In a robot's wrist, a short shaft links two small gears and runs inside a hollow one. Measure along it from the apex of the first gear.

The first gear has a Ø6 bore from 6 to 11.5 mm and backs on a shim that ends at 12 mm. The second has a Ø6 bore from 106.5 to 113.3 mm and backs on a shim that starts at 106 mm. Both hubs are Ø10.2. Two ball bearings, Ø8 bore and 5 wide, sit at 12 to 17 mm and 101 to 106 mm. The hollow shaft's bore is Ø9 between them.

Torque is 0.32 N m, reversing, at up to 4,170 rpm, with grease at both ends. Gears and bearings are fitted from their own ends. Please plan for 300 a year.

Both gears must hold on 6 mm without slipping, and a key seat would eat too much of that diameter. The ends are therefore ground to Ø6.022 for a press fit of 0.022 mm. With a friction of 0.12, the shorter gear holds about 9 N m, against 0.32 in use.

Between the shoulders, from 12 to 106 mm, the shaft is Ø8.004 throughout. One grinding pass makes both bearing seats in line and leaves 0.5 mm of air inside the hollow shaft. Each shoulder is flush with its bearing's face, so the gear's shim lies on both.

The blank is 42CrMo4 bright bar with its ends turned. It is 107 mm long; the end seats are 6 and 7 mm, to suit the two gears. Chamfers of 0.5 mm lead the gears on.

The model, in FreeCAD:

```python
"""Cross shaft."""

import FreeCAD as App
import Part
from FreeCAD import Vector

WRIST_OFFSET = 122
LEAD_IN = 0.5
GEAR_PRESS = 0.022  # between ground faces
INNER_SHAFT = 8
SMALL_JOURNAL = INNER_SHAFT + 0.004  # k5


def stepped(start, *steps, lead=LEAD_IN):
    """A shaft of steps (diameter, end), chamfered at both ends."""
    side, z = [], start
    for d, end in steps:
        side.append(Part.makeCylinder(d / 2, end - z, Vector(0, 0, z)))
        z = end
    shaft = side[0].multiFuse(side[1:]).removeSplitter()
    rims = [e for e in shaft.Edges if min(abs(e.CenterOfMass.z - start), abs(e.CenterOfMass.z - z)) < 1e-4]
    return shaft.makeChamfer(lead, rims)


SMALL_BEVEL_BORE = 6
SMALL_BEVEL_HUB = 12
SHAFT_TIP = 6
MITRE_HUB, MITRE_TIP = 16, 9

seat = SMALL_BEVEL_BORE + GEAR_PRESS
result = stepped(SHAFT_TIP, (seat, SMALL_BEVEL_HUB), (SMALL_JOURNAL, WRIST_OFFSET - MITRE_HUB), (seat, WRIST_OFFSET - MITRE_TIP))
Part.show(result)
```
